- Front of a drone's camera ball: holds three windows ahead of the cameras and closes the ball's body.
- Datum: the ball's centre; x to the drone's left, z up. Sizes in mm.
- Meets the body on a plane 14 ahead, where the outside is a 60 radius sphere with flat sides at x ±42.
- Body: 3.2 screw holes at x ±32, z ±27, entered from behind.
- Windows, 2 thick: 38.2 across at (0, 20); 30.2 at (6, -22); 14.2 at (-20, -14).
- Lenses behind them are 34, 26 and 10 across, with their tips 39 ahead of the centre.
- The ball tilts inside a fork: a hollow of 61 radius, with cheeks at x ±43.3.
- Light rain, sun, vibration.
- 60 a year, and cameras may change.

Sixty a year, with camera layouts likely to change, speaks against a mould. I print the face in PA12 by sintering and paint it.

The shell continues the body's sphere with a 1.8 mm wall. The front is cut flat 44 mm ahead of the centre, since flat windows need a flat seat. That face is a circle of about 41 mm radius, and the three windows just fit; the recess of the largest comes within 1.4 mm of the rim.

The front wall is 3.5 mm thick. Each window has a recess 2 mm deep, so it ends flush, and is glued on a ledge 1.9 mm wide. The openings are 35, 27 and 11 mm, 1 mm larger than the lenses, and the lens tips stay 3 mm behind the glass.

The recesses are 38.8, 30.8 and 14.8 mm across, 0.6 mm wider than the glass. With only 0.2 mm a window might not go in, since sintering errs by about 0.3 mm and paint takes more; so they are also masked from the paint.

Four bosses, 8.6 mm across, take tapping screws from behind in 2.3 mm pilots, so no screw shows in front or breaks the face's outer surface.

The seam with the body is a plain butt joint, which alone would let rain in, both at the rim and through the body's screw holes. So the face goes on with a thin film of non-setting sealing compound round the inner half of the rim and round each of the four screw holes. A silicone bead won't do: the face is fitted with the ball already in its fork, whose cheeks cover the seam on both flat sides at 1.3 mm, so the bead could be neither wiped nor cut there, and might stick the ball to the fork. The compound lets the face come off when the cameras change, and is then renewed.

The part in build123d (millimetres):

```python
"""Ball face."""

from functools import cache
from build123d import *

TRAY_T = 2
PILOT = 2.3
CUT, KEEP = Mode.SUBTRACT, Mode.INTERSECT
SIDES = (1, -1)  # left, right
BALL_R = 60
BALL_W = 84
FACE_Y = -44
SEAM_Y = -14
WINDOWS = {"Zoom": (0, 20, 38), "Thermal": (6, -22, 30), "Rangefinder": (-20, -14, 14)}  # x, z, diameter
BALL_SIDE = 4
CAMERA_Y = 18
BALL_SCREWS = (64, 54)
CAMERA_PLATE_SCREWS = (25, 12)


def paired(points):
    return [(s * a, b) for s in SIDES for a, b in points]


def corners(width, height):
    return paired([(width / 2, height / 2), (width / 2, -height / 2)])


def block(x0, x1, y0, y1, z0, z1):
    return Solid.make_box(abs(x1 - x0), abs(y1 - y0), abs(z1 - z0), Plane((min(x0, x1), min(y0, y1), min(z0, z1))))


def rod(diameter, start, end):
    return Solid.make_cylinder(diameter / 2, (Vector(end) - Vector(start)).length, Plane(start, z_dir=Vector(end) - Vector(start)))


BALL_INSIDE = BALL_W / 2 - BALL_SIDE


@cache
def ball_shell():
    """The whole ball with the bosses that join its two parts."""
    with BuildPart() as ball:
        Sphere(BALL_R, rotation=(0, 90, 0))
        add(block(-BALL_W / 2, BALL_W / 2, FACE_Y, BALL_R + 1, -BALL_R - 1, BALL_R + 1), mode=KEEP)
        with BuildPart(mode=CUT):
            Sphere(BALL_R - 1.8, rotation=(0, 90, 0))
            add(block(-BALL_INSIDE, BALL_INSIDE, FACE_Y + 3.5, BALL_R, -BALL_R, BALL_R), mode=KEEP)
            add([rod(8.6, (x, -BALL_R, z), (x, BALL_R, z)) for x, z in corners(*BALL_SCREWS)], mode=CUT)
            add([rod(8, (x, CAMERA_Y + TRAY_T, z), (x, BALL_R, z)) for x, z in paired([CAMERA_PLATE_SCREWS])], mode=CUT)
    return ball.part


shell = ball_shell()
with BuildPart() as face:
    add(shell)
    add(block(-70, 70, -70, SEAM_Y, -70, 70), mode=KEEP)  # the seam takes a film of non-setting sealing compound
    add([rod(PILOT, (x, SEAM_Y, z), (x, SEAM_Y - 10, z)) for x, z in corners(*BALL_SCREWS)], mode=CUT)
    for x, z, d in WINDOWS.values():
        add([rod(d + 0.8, (x, FACE_Y, z), (x, FACE_Y + 2, z)), rod(d - 3, (x, FACE_Y, z), (x, FACE_Y + 4, z))], mode=CUT)  # recesses 0.6 wider than the glass, masked from the paint

result = face.part
```
